Four square carbon tubes meet at the middle of a quadcopter. This part joins them at right angles in one plane and carries their bending from side to side.

The datum is the point where the tubes' centrelines cross.
- Tubes: 10 x 10 mm outside, bore 8 mm square within 0.1 mm. Their ends must stop 7 mm from the datum.
- The bores are free out to 167 mm.
- Vertical M3 screws come down through 3.4 mm holes in the tubes and need threads here: at 15 mm on all four arms, at 62.5 mm on the X arms and at 56 mm on the Y arms. The outer four carry on out below.
- A clear sheet lies 5.15 mm above the datum and needs support at the middle.
- Load: 10 N upwards on any arm, 195 mm out.
- A broken tube must be replaceable.
- Quantity: two a year.

The tubes' bores are the natural place to hold them, so the part is a cross with four spigots, milled from 6061-T6 plate and tapped in a jig.

Each spigot is 7.7 mm square. That leaves 0.15 mm for epoxy on every side, which takes up the bore's tolerance, keeps aluminium off carbon and lets go when warmed. The spigots reach 70 mm out, past the last screw, and give 63 mm of bond.

The weakest section is the M3 hole at 15 mm: 10 N x 180 mm = 1,800 N mm on 4.7 x 7.7² / 6 = 46 mm³, or 39 MPa. That is far below yield.

The middle rises to 9 mm, 1.3 mm above the spigots. This step stops the tubes' top walls at 7 mm, and its top carries the clear sheet. The inner corners have a 2.5 mm radius, which ends before the tubes begin. The spigot ends have 0.5 mm chamfers as a lead-in.

CAD program (FreeCAD, mm):

```python
"""Hub spider. The origin lies on the underside of the spigots, 3.85 mm below the point where the tubes' centrelines cross."""

import math

import FreeCAD as App
import Part
from FreeCAD import Vector

ARM_W = 10
ARM_WALL = 1
ARM_START = 7  # where each arm butts on the spider's boss
BOND_LINE = 0.15  # epoxy on each side of a spigot; the tube's bore holds 0.1 across
CORE_W = ARM_W - 2 * (ARM_WALL + BOND_LINE)
SPIGOT_R = 70  # the spider reaches past the outer screws
SPIDER_ROOT = 2.5
LEAD_IN = 0.5
TAPE_T = 0.15
HUB_HOLE_R = 15
ROLL_HOLE_R = 62.5
PITCH_HOLE_R = 56
DECK_T = 1.6
DECK_SPACER_L = 3
FOOT_H = 10
M3 = 3
Z_DECK = FOOT_H
Z_BELOW_ARM = Z_DECK + DECK_T + DECK_SPACER_L
Z_ARM = Z_BELOW_ARM + ARM_W / 2
Z_ABOVE_ARM = Z_BELOW_ARM + ARM_W
Z_CORE = Z_ARM - CORE_W / 2
Z_CROSS = Z_ABOVE_ARM + TAPE_T
SPIDER_H = Z_CROSS - Z_CORE


def four_holes(along_x, along_y):
    return [(along_x, 0), (0, along_y), (-along_x, 0), (0, -along_y)]


def cross(reach, height):
    """A cross of two bars on the floor, with its four inner corners rounded."""
    along_x = Part.makeBox(2 * reach, CORE_W, height, Vector(-reach, -CORE_W / 2, 0))
    along_y = Part.makeBox(CORE_W, 2 * reach, height, Vector(-CORE_W / 2, -reach, 0))
    bars = along_x.fuse(along_y).removeSplitter()
    upright = [e for e in bars.Edges if e.BoundBox.ZLength > height / 2]
    upright.sort(key=lambda e: math.hypot(e.CenterOfMass.x, e.CenterOfMass.y))
    return bars.makeFillet(SPIDER_ROOT, upright[:4])


HUB_HOLES = four_holes(HUB_HOLE_R, HUB_HOLE_R)
CROSS_HOLES = four_holes(ROLL_HOLE_R, PITCH_HOLE_R)

# Four spigots hold the arms square and carry their bending across the hub (1.8 N m, 39 MPa at a tapped hole), so that
# no screw has to. The boss stops the arms and carries the middle of the clear sheet
spider = cross(SPIGOT_R, CORE_W)
end_edges = [e for e in spider.Edges if max(abs(e.CenterOfMass.x), abs(e.CenterOfMass.y)) > SPIGOT_R - 0.01]
spider = spider.makeChamfer(LEAD_IN, end_edges)
spider = spider.fuse(cross(ARM_START, SPIDER_H)).removeSplitter()
holes = [Part.makeCylinder(M3 / 2, CORE_W, Vector(x, y, 0)) for x, y in HUB_HOLES + CROSS_HOLES]
spider = spider.cut(holes)

result = spider
Part.show(result)
```
